The operator of a small rover reaches three controls at its tail: a stop button, a main switch and a fuse holder. This part holds them on the frame's rear cross bar. One is needed a year.

- The bar's rear face is 20 mm high, with a slot along its middle that takes sliding M4 nuts. Heights count from that middle line.
- Stop button: M16 thread, head 28 mm across, struck with up to 100 N.
- Main switch: M12 bush 7 mm long, put in from behind with a 3 mm nut outside; its body behind is 16 mm wide and 28 mm high.
- Fuse holder: M12 thread, head 15 mm across.
- Bodies and wiring lie in front of the part, above the bar, whose top is at 10 mm. A 2 mm chassis plate lies on the bar, so their room starts at 12 mm.
- Outdoors, dust and damp.

A flat plate does this, so it is laser-cut from 2 mm 5052-H32 sheet with no bend. The switch's 7 mm bush has to pass through the panel and still fill a 3 mm nut, which 2 mm allows.

The three holes, 16.3, 12.3 and 12.3 mm, lie in a row at 36 mm height. That puts the switch body's lower end at 22 mm, 10 mm clear of the plate on the bar. At 32 mm pitch the stop's 28 mm head leaves room for fingers and for a spanner on the next nut. The panel runs 15 mm past the centres of the outer holes, so the head doesn't overhang.

Two 4.5 mm holes on the bar's middle line sit straight under the outer controls. A 100 N blow bends the panel over the bar's top edge with a 26 mm lever: 2600 N mm on a section 94 x 2 mm is about 41 MPa, or twice that if only the half under the button bears. Corners have a 4 mm radius, since hands come here.

The part in OpenSCAD (millimetres):

```openscad
// Tail panel. Drawn with y up from the ground, so the bar's middle line is at y = 120; the face at z = 0 lies on the bar

$fn = 96;

PROFILE = 20;
HALF = PROFILE / 2;
RAIL_Z = 120;
SHEET_T = 2;
PANEL_PITCH = 32;
PANEL_HOLE_Z = 156;
PANEL_PARTS = [[-PANEL_PITCH, 16], [0, 12], [PANEL_PITCH, 12]];  // place and thread: stop switch, main switch, fuse holder
CLEARANCE_M4 = 4.5;
CORNER_R = 4;
eps = 0.01;

module slab(u0, u1, v0, v1, start, end, r = 0) {
    translate([u0, v0, start])
        linear_extrude(end - start)
            offset(r) offset(delta = -r)
                square([u1 - u0, v1 - v0]);
}

module bore(d, start, end) {
    translate([0, 0, start - eps])
        cylinder(d = d, h = end - start + 2 * eps);
}

difference() {
    slab(-PANEL_PITCH - 15, PANEL_PITCH + 15, RAIL_Z - HALF, PANEL_HOLE_Z + 16, 0, SHEET_T, r = CORNER_R);

    for (s = [-1, 1])
        translate([s * PANEL_PITCH, RAIL_Z, 0])
            bore(CLEARANCE_M4, 0, SHEET_T);

    for (part = PANEL_PARTS)
        translate([part[0], PANEL_HOLE_Z, 0])
            bore(part[1] + 0.3, 0, SHEET_T);
}
```
